On a gearbox's upright output shaft, something has to keep a bevel wheel and the bearing below it apart and pass the thrust between them. The shaft is 65.02 mm there. Measured down from the wheel's lower face, the bearing cone's face is at 30 mm. The wheel's face is flat from 70 mm to 87 mm diameter, inside which its bore is chamfered, and the bore's 12 mm keyway cuts into that flat as far as 37.3 mm from the axis; the cone is a 32013, 65 mm in the bore.

The thrust reaches 2.3 kN, always downward, and all three parts turn together at up to 322 rpm in oil at about 80 °C. Stay under 80 mm outside, to leave the bearing's cage open to the oil. We build 2,000 gearboxes a year with one in each.

This is a plain sleeve in compression, so mild steel S235 turned from tube is enough. The 30 mm length matters most, with both faces square, as it sets the bearing against the wheel.

The bore is 65.2 mm, which slides over the ground seat without scoring it. The outside is 75 mm. With 0.5 mm chamfers, it meets the wheel's flat between 70 and 74 mm diameter. Less the wheel's keyway, that ring has about 430 mm², so 2.3 kN presses on it with 5 MPa. With the same chamfers, the end face of a sleeve thinner than 2.9 mm would stand wholly within the wheel's bore chamfer and not touch the flat at all. Nothing needs to stop it turning, since its neighbours turn with it.

The part in OpenSCAD (millimetres):

```openscad
// Wheel spacer: z = 0 is its lower face, on the bearing cone, and its upper face meets the wheel.

$fn = 180;

EDGE = 0.5;  // lead-in chamfer
TAPER_T = 23;  // width of the 32013 taper bearing
SHAFT_D = 65;
CIRCLIP_Z = 72;  // circlip outside the shaft's lower bearing, by its distance from the gearbox's mid-plane
SHIM = 1;  // the shim inside the circlip
CUP_Z = CIRCLIP_Z - SHIM;
CONE_Z = CUP_Z - TAPER_T;
COLLAR_D = 75;
HUB_Z = -18;  // the hub's lower face

BORE_D = SHAFT_D + 0.2;
LENGTH = HUB_Z + CONE_Z;


// Half the section of a ring from z = 0 to h, with its corners chamfered.
module section(outside_d, inside_d, h, edge = EDGE) {
    ro = outside_d / 2;
    ri = inside_d / 2;
    polygon([
        [ri + edge, 0], [ro - edge, 0], [ro, edge],
        [ro, h - edge], [ro - edge, h], [ri + edge, h],
        [ri, h - edge], [ri, edge]
    ]);
}


module wheel_spacer() {
    rotate_extrude()
        section(COLLAR_D, BORE_D, LENGTH);
}

wheel_spacer();
```
